Design the top plate of a one-sided wheel fork, which hangs under a steering gear and turns ±90° with it. With the steering axis as datum and x pointing to the fork's side, the gear's flat underside offers M12 threads at x 92, y ±62 and x 110, y ±24, and two 8 mm dowels at x 92, y ±40 that stand 10 mm proud; the fork's upright, 200 mm wide, is welded below from x 56 to 76, and four 7 mm motor leads drop beside the tyre, centred on x 93. The tyre reaches out to x 45 and to 4 mm below the gear, a fixed bracket edge 106 mm from the axis, at the plate's own level, should stop the turn just past 90°, and the joint must carry 8.1 kN of wheel load and 450 N m of steering torque; 60 a year.

The tyre almost touches the gear, so no plate fits between them. The flange therefore starts at x 50, 5 mm beside the tyre, and runs to x 128. It is 15 mm S355, laser-cut.

Its 200 mm width does a second job: at 90° its side is 6 mm from the bracket's edge, and at about 93° its corner meets it. That makes the hard stop without another piece.

The dowels take the steering torque: 450 N m over their 80 mm spacing is 5.6 kN each, 112 MPa in shear. One hole is round, 8.03 mm; the other is a slot 1 mm longer along the line between them, so small spacing errors do not jam the fork. Both have a 0.6 mm lead-in. They are cut in one set-up after welding.

An 18 mm slot, open towards the tyre and ending at x 106, lets the motor leads down.

CAD program (FreeCAD, mm):

```python
"""Fork flange."""

import FreeCAD as App
import Part
from FreeCAD import Vector

PASS = {3: 3.4, 4: 4.5, 5: 5.5, 6: 6.6, 8: 9, 10: 11, 12: 13.5, 16: 17.5}  # clearance holes
LEAD_IN = 0.6


def at_z(points, z):
    return [Vector(x, y, z) for x, y in points]


PLATE_T = 15
FORK_X = 56
FORK_HALF = 100
FORK_END = 128
FORK_BOLTS = [(92, -62), (92, 62), (110, -24), (110, 24)]
FORK_DOWELS = [(92, -40), (92, 40)]
DOWEL_D = 8
DOWEL_SLIP_D, DOWEL_SLOT_RUN = DOWEL_D + 0.03, 1  # the dowels are pressed into the gear; the fork slips over them with a reamed hole and a slot
GROOVE_W = 18
GROOVE_END = 106


def circles(d, points):
    return [Part.makeCylinder(d / 2, PLATE_T, p) for p in at_z(points, 0)]


def rectangle(x0, x1, y0, y1, r):
    box = Part.makeBox(x1 - x0, y1 - y0, PLATE_T, Vector(x0, y0, 0))
    corners = [e for e in box.Edges if abs(e.CenterOfMass.z - PLATE_T / 2) < 0.001]
    return box.makeFillet(r, corners)


def slot(d, run, point):
    """Slot along y, centred on the point."""
    x, y = point
    r = d / 2
    y0, y1 = y - run / 2, y + run / 2
    wire = Part.Wire([
        Part.LineSegment(Vector(x + r, y0, 0), Vector(x + r, y1, 0)).toShape(),
        Part.Arc(Vector(x + r, y1, 0), Vector(x, y1 + r, 0), Vector(x - r, y1, 0)).toShape(),
        Part.LineSegment(Vector(x - r, y1, 0), Vector(x - r, y0, 0)).toShape(),
        Part.Arc(Vector(x - r, y0, 0), Vector(x, y0 - r, 0), Vector(x + r, y0, 0)).toShape(),
    ])
    return Part.Face(wire).extrude(Vector(0, 0, PLATE_T))


def fork_flange_blank():
    plate = rectangle(FORK_X - 6, FORK_END, -FORK_HALF, FORK_HALF, 4)
    plate = plate.cut(rectangle(0, GROOVE_END, -GROOVE_W / 2, GROOVE_W / 2, 4))
    for hole in circles(PASS[12], FORK_BOLTS) + circles(DOWEL_SLIP_D, FORK_DOWELS[:1]):
        plate = plate.cut(hole)
    return plate


plate = fork_flange_blank()
plate = plate.cut(slot(DOWEL_SLIP_D, DOWEL_SLOT_RUN, FORK_DOWELS[1]))
mouths = [
    e for e in plate.Edges
    if any(e.CenterOfMass.distanceToPoint(p) < DOWEL_SLIP_D / 2 + DOWEL_SLOT_RUN for p in at_z(FORK_DOWELS, PLATE_T))
]
plate = plate.makeChamfer(LEAD_IN, mouths)

result = plate
Part.show(result)
```
